The rear handle of a hand-held petrol saw is a hollow grip in two halves, with the trigger and a palm interlock inside. Design the half on the engine's side. Positions are from the trigger's pivot, depths from the joint plane.

- Engine: a flat tab bears on the outside, 15 mm deep. An M5 screw 15 forward, 4 up and the pivot's own screw go into it. An M6 bolt with its nut on this half sits 162 back, 13 down.
- Trigger: 14 mm wide, on a 7.7 mm sleeve. It needs an idle stop 8 forward, just below the pivot.
- Interlock: 10 mm wide, on a 4 mm pin, 24 mm long, at 60 back, 26 up. A 4 mm post at 45 back, 20.5 up, stops it.
- Two springs, 11 mm across, end at 17 back, 19 up (upright) and at 78 back, 9.5 up (lying).
- Load: 200 N when the saw is carried. Gloves, rain, fuel.
- 2,000 a year.

So many seats in one small shell call for a moulding, and here it replaces several brackets. Glass-filled nylon stands the fuel and the load. The wall is 3 mm, with 1.5 degrees of draft, and the outer edge is rounded to 7 mm for the hand.

Screws must not squeeze the shell flat, so posts run from the outer wall to the joint at the M5 screw and the M6 bolt. The posts at the two pivots stop short: 7.3 mm from the joint for the trigger and 5.3 mm for the interlock. That leaves each lever 0.3 mm a side.

The idle stop, the interlock's post and the two ribs that seat the springs all stand in the direction of pull, so the mould needs no slides. Each spring's rib has a round recess, 12 mm across, that keeps the coil in place.

Openings below and above let trigger and interlock out. The upper one weakens the grip where the palm lies, so the carrying load needs a test.

CAD program (CadQuery, mm):

```python
"""Far grip half, on the engine's side.

The trigger's pivot is at x = -194, y = 627; forward is -x and up is +y.
The joint plane is z = 0, and the finished half reaches from there to z = -15.
"""

from math import cos, radians, sin, tan
import cadquery as cq

GRIP_HALF, GRIP_DRAFT, GRIP_EDGE = 15, 1.5, 7
GRIP = [(-209, 608, 9), (-160, 625, 90), (-100, 626, 6), (-93, 601, 9), (-71, 607, 3), (-66, 589, 9), (-22, 594, 14), (-11, 627, 24), (-85, 660, 130), (-165, 660, 110), (-224, 640, 9)]
GRIP_SCREW, GRIP_BOLT, TRIGGER_AT = (-209, 631), (-32, 614), (-194, 627)
TRIGGER_W = 14
SPRING_AT = (17, 2)
SPRING_D = 11
SPRING_L = 17
PALM_AT = (-134, 653)
PALM_W = 10
PALM_PIN = (4, 24)
PALM_POST, POST_D, PALM_SPRING = (16, 200), 4, (1, -16.5)


def polar(r, angle, about=(0, 0)):
    return about[0] + r * cos(radians(angle)), about[1] + r * sin(radians(angle))


def outline(corners, z, inset=0, least=0.8):
    """A polygon of (x, y, radius) corners, anticlockwise, at height z, with its sides moved in by inset."""
    points = [cq.Vector(x, y) for x, y, _ in corners]
    sides = [(b - a).normalized() for a, b in zip(points, points[1:] + points[:1])]
    arcs = []
    for i, (point, side) in enumerate(zip(points, sides)):
        before = sides[i - 1]
        turn = before.cross(side).z
        point = point + (side - before) * (inset / turn)
        r = max(corners[i][2] - inset, least) if turn > 0 else max(corners[i][2] + inset, 0.8)
        half = before.getAngle(side) / 2
        middle = point + (side - before).normalized() * (r / cos(half) - r)
        arcs.append((point - before * (r * tan(half)), middle, point + side * (r * tan(half))))
    start = arcs[-1][2]
    sketch = cq.Workplane("XY", origin=(0, 0, z)).moveTo(start.x, start.y)
    for a, middle, b in arcs:
        sketch = sketch.lineTo(a.x, a.y).threePointArc((middle.x, middle.y), (b.x, b.y))
    return sketch.close().val()


def tub(corners, height, draft, edge=0, inset=0):
    """A drafted block on an outline, with a round top edge; with inset, the room inside a wall of that thickness."""
    levels = (-1 if inset else 0, height - inset)
    least = max(edge - inset, 0) + 0.8
    wires = [outline(corners, z, inset + z * tan(radians(draft)), least) for z in levels]
    block = cq.Workplane(obj=cq.Solid.makeLoft(wires, True))
    if edge > inset:
        block = block.faces(">Z").edges().fillet(edge - inset)
    return block


def oblong(x0, y0, x1, y1, r):
    return [(x, y, r) for x, y in ((x0, y0), (x1, y0), (x1, y1), (x0, y1))]


def boss(at, d, z0, z1, draft=1):
    """A post from z0, where it is d across, that narrows toward z1."""
    end = d / 2 - abs(z1 - z0) * tan(radians(draft))
    return (
        cq.Workplane("XZ", origin=(*at, 0))
        .polyline([(0, z0), (d / 2, z0), (end, z1), (0, z1)])
        .close()
        .revolve(360, (0, 0, 0), (0, 1, 0))
    )


def rib(a, b, width, z0, z1, draft=1):
    """A rib from a to b that thins from z0 down to z1."""
    a, b = cq.Vector(*a), cq.Vector(*b)
    middle = (a + b) * 0.5
    plane = cq.Plane(origin=(middle.x, middle.y, z0), xDir=b - a, normal=(0, 0, -1))
    return cq.Workplane(plane).rect((b - a).Length, width).extrude(z0 - z1, taper=draft)


def grip_windows():
    """For the trigger below and the interlock above."""
    return [tub(oblong(TRIGGER_AT[0] - 9, 598, TRIGGER_AT[0] + 48, TRIGGER_AT[1] + 4, 2), TRIGGER_W / 2 + 0.4, 3),
            tub(oblong(PALM_AT[0] - 40, PALM_AT[1] - 3, PALM_AT[0] + 8.5, PALM_AT[1] + 12, 2), PALM_W / 2 + 0.4, 3)]


SPRINGS = [
    cq.Plane(origin=(TRIGGER_AT[0] + SPRING_AT[0], TRIGGER_AT[1] + SPRING_AT[1], 0), xDir=(1, 0, 0), normal=(0, 1, 0)),
    cq.Plane(origin=(PALM_AT[0] + PALM_SPRING[0], PALM_AT[1] + PALM_SPRING[1], 0), xDir=(0, 0, -1), normal=(1, 0, 0)),
]


def make_near_grip_half():
    floor = GRIP_HALF - 2.5
    (x, w, _), (u, v, _) = (place.toWorldCoords((0, 0, SPRING_L)).toTuple() for place in SPRINGS)
    half = tub(GRIP, GRIP_HALF, GRIP_DRAFT, GRIP_EDGE)
    for room in (tub(GRIP, GRIP_HALF, GRIP_DRAFT, GRIP_EDGE, 3), *grip_windows()):
        half = half.cut(room)

    for post in (
        boss(GRIP_SCREW, 10, floor, 0),
        boss(GRIP_BOLT, 12, floor, 0),
        boss(TRIGGER_AT, 12.5, floor, TRIGGER_W / 2 + 0.3),
        # the interlock's pivot and stop
        boss(PALM_AT, 9.5, floor, PALM_W / 2 + 0.3),
        boss(polar(*PALM_POST, PALM_AT), POST_D + 0.1, floor, 0, 0.5),
        # seats of the springs
        rib((x - 7.5, w), (x + 7.5, w), 3.6, floor, 0),
        rib((u, v - 9), (u, v + 7.5), 3.6, floor, 0),
        # the trigger's idle stop
        rib((-8.2, -10), (-8.2, -4.5), 2.6, floor, 0).translate((*TRIGGER_AT, 0)),
    ):
        half = half.union(post)

    for place in SPRINGS:
        half = half.cut(cq.Workplane(place).workplane(offset=SPRING_L - 4).circle(SPRING_D / 2 + 0.5).extrude(4))
    for p, d in ((GRIP_SCREW, 5.3), (GRIP_BOLT, 6.4), (TRIGGER_AT, 8)):
        half = half.cut(boss(p, d + 0.3, 0, GRIP_HALF, 0.55))
    return half.cut(boss(PALM_AT, PALM_PIN[0] + 0.25, 0, PALM_PIN[1] / 2 + 0.2, 0.5))


result = make_near_grip_half().mirror("XY")
```
